Above a robot's lidar slot, the underside of a round deck has to be hidden by a dark cover. The same piece carries an LED strip that lights an opal ring round it.

Datum: robot axis and deck underside, z up.
- The deck has a radius of 202 mm. The ring's floor, inner radius 186 mm, clamps the piece from below with its upper face at z = −2.
- The ring's wall is at radius 223 mm inside and ends at z = 18.3; a dome rests above, from z = 20.7.
- LED strip: 10 mm high, 2 mm thick, facing outward, fed from inside.
- Air passes three 57 mm deck openings at radius 152.
- Six 12 mm hexagon posts at radius 112, and a 50 mm grommet at (0, 60), come through.
- Six M3 screws at radius 194 hold the ring to the deck, through the piece. Fourteen more M3 screws in the deck hold the mains units and a fan; the fan's four reach 2 mm below the deck.
- Mains units lie above: flame-retardant material.
- 300 a year.

The cover has to lie flat under the deck, climb past its edge and end between ring and dome. That is a shallow dish with a brim, 451 mm across. Vacuum forming in black flame-retardant ABS makes it in one piece on a cheap tool, which suits 300 a year.

The wall is 2 mm, which fills the space between deck and ring floor, and the brim fits the 2.4 mm between ring and dome. The side starts at radius 209, so its inner face clears the deck's edge by 5 mm, and leans out 4° to leave the tool. It gives the LED strip a smooth band, about 12 mm from the opal wall.

The router then cuts 16 mm holes for the posts, one for the grommet and clearances for the deck's screws. Each air opening gets seven slots 4.5 mm wide, about 1,400 mm² in all, which hide what lies above. A 6 mm hole at the rear passes the LED lead.

The model, in build123d:

```python
"""Slot roof. Blacks out the lidar slot from above and carries the LED strip on its wall; its brim lies between ring and dome.
z = 0 is the underside of its floor, 2 mm below the deck's underside."""

import math
from build123d import *

ADD, CUT = Mode.ADD, Mode.SUBTRACT


def sin(angle):
    return math.sin(math.radians(angle))


def cos(angle):
    return math.cos(math.radians(angle))


def tan(angle):
    return math.tan(math.radians(angle))


def around(radius, angles):
    return [(radius * cos(a), radius * sin(a)) for a in angles]


def corners(x, y, centre=(0, 0)):
    return [(centre[0] + i * x, centre[1] + j * y) for i in (1, -1) for j in (1, -1)]


CLEAR = {3: 3.4, 4: 4.5, 5: 5.5, 6: 6.6, 10: 10.5}
LAMP_ANGLES = range(30, 360, 60)
POSTS = around(112, LAMP_ANGLES)
TRUNK = (0, 60)
GROMMET_HOLE = 44
GROMMET_WALL = 3
GROMMET_D = GROMMET_HOLE + 2 * GROMMET_WALL
LINER_T = 2
POST_HOLE = 16
RING_H = 22.5
RING_SCREWS = around(194, range(15, 360, 60))
ROOF_R = 209
ROOF_DRAFT = 4
ROOF_BRIM_R = 225.5
ROOF_LEAD_HOLE = 6
AIR_INLET, *AIR_OUTLETS = around(152, (180, 60, 300))  # the dome breathes through the roof of the lidar slot
GRILLE_W = 4.5
GRILLE_PITCH = 7.5
GRILLE_LENGTHS = (32, 46, 54, 56, 54, 46, 32)
DOME_FAN_SCREW = 25
ROOF_H = RING_H - LINER_T
INVERTER_AT = (0, -22)
INVERTER_SCREW = (79, 16)
BALLAST_R = 155
BALLAST_ANGLES = (0, 120, 240)
BALLAST_SCREW = (81, 0)
DOME_FAN_SCREWS = corners(DOME_FAN_SCREW, DOME_FAN_SCREW, AIR_INLET)
INVERTER_SCREWS = corners(*INVERTER_SCREW, INVERTER_AT)
BALLAST_SCREWS = [(BALLAST_R * cos(a) - s * BALLAST_SCREW[0] * sin(a), BALLAST_R * sin(a) + s * BALLAST_SCREW[0] * cos(a)) for a in BALLAST_ANGLES for s in (1, -1)]
UPPER_DECK_TAPS = {3: INVERTER_SCREWS + BALLAST_SCREWS + RING_SCREWS + DOME_FAN_SCREWS}


def rod(d, z0, z1, mode=ADD):
    with Locations((0, 0, z0)):
        Cylinder(d / 2, z1 - z0, align=(Align.CENTER, Align.CENTER, Align.MIN), mode=mode)


def circles(d, places, mode=CUT):
    with Locations(*places):
        Circle(d / 2, mode=mode)


def profile(*points):
    """A closed outline in the XZ plane; a third number rounds that corner."""
    with BuildSketch() as sketch:
        Polygon(*[p[:2] for p in points], align=None)
        for x, z, r in (p for p in points if len(p) == 3):
            fillet(sketch.vertices().sort_by_distance((x, z, 0))[0], r)
    return Plane.XZ * sketch.sketch


def roof_body(wall, brim=ROOF_BRIM_R, top=ROOF_H + LINER_T):
    """A dish with a brim; with a wall, the room above it."""
    knee = ROOF_R - wall + ROOF_H * tan(ROOF_DRAFT)
    with BuildPart() as part:
        revolve(profile((0, wall), (ROOF_R - wall, wall, 4 - wall), (knee, ROOF_H + wall, 2 + wall), (brim, ROOF_H + wall), (brim, top), (0, top)), Axis.Z)
    return part.part


def roof_grilles():
    with BuildSketch() as sketch:
        for place in (AIR_INLET, *AIR_OUTLETS):
            for k, length in enumerate(GRILLE_LENGTHS):
                with Locations((place[0], place[1] + (k - len(GRILLE_LENGTHS) // 2) * GRILLE_PITCH)):
                    SlotOverall(length, GRILLE_W)
    return sketch.sketch


with BuildPart() as part:
    add(roof_body(0))
    add(roof_body(LINER_T, ROOF_BRIM_R + 5, ROOF_H + 10), mode=CUT)
    with BuildSketch():
        circles(POST_HOLE, POSTS, ADD)
        circles(GROMMET_D + 2, [TRUNK], ADD)
        circles(CLEAR[3], UPPER_DECK_TAPS[3], ADD)
        add(roof_grilles())
    extrude(amount=LINER_T, mode=CUT)
    with Locations(Location((0, ROOF_R, ROOF_H / 2 + 1), (90, 0, 0))):
        rod(ROOF_LEAD_HOLE, -5, 5, CUT)

result = part.part
```
